We sell an empty glass storage jar and need a carrier for its shop print: at least 200 x 40 mm, readable through the glass from the front and sides. The buyer must be able to remove it in seconds, with no soaking, scraping or residue, and then throws it away.

It goes inside the jar. Measured from the jar's axis and floor, the flat floor reaches 37.3 mm radius. The wall swells to about 45 mm radius at 17 mm up and closes in to 37 mm at 61 mm up. The only way in is a round mouth 70 mm across. The jar is shipped dry. We need 500,000 a year, at the lowest cost.

No residue means no glue, so the label has to hold itself up. I make it a band of 0.3 mm white card that stands on the jar's floor and springs outward.

Flat, it is a plain 230 x 50 mm rectangle, which covers the print area with some margin. It is printed, cut on a steel-rule die and curled. Rectangles share cutting lines, so little card is wasted at 500,000 a year.

The curl has an outside radius of 37 mm, which leaves 0.3 mm to the edge of the flat floor. The ends stop 4 degrees apart, a gap of about 2.6 mm, so they do not overlap; that gap faces the rear. The 50 mm height stays below the level where the wall closes in to that radius. For the 70 mm mouth the card is rolled tighter, and it opens again inside.

CAD program (OpenSCAD, mm):

```openscad
// Label.

$fn = 360;

label_r = 37;
label_height = 50;
label_gap = 4;  // the gap in degrees
label_thickness = 0.3;

module label() {
    rotate([0, 0, 90 + label_gap / 2])
        rotate_extrude(angle = 360 - label_gap)
            translate([label_r - label_thickness, 0])
                square([label_thickness, label_height]);
}

label();
```
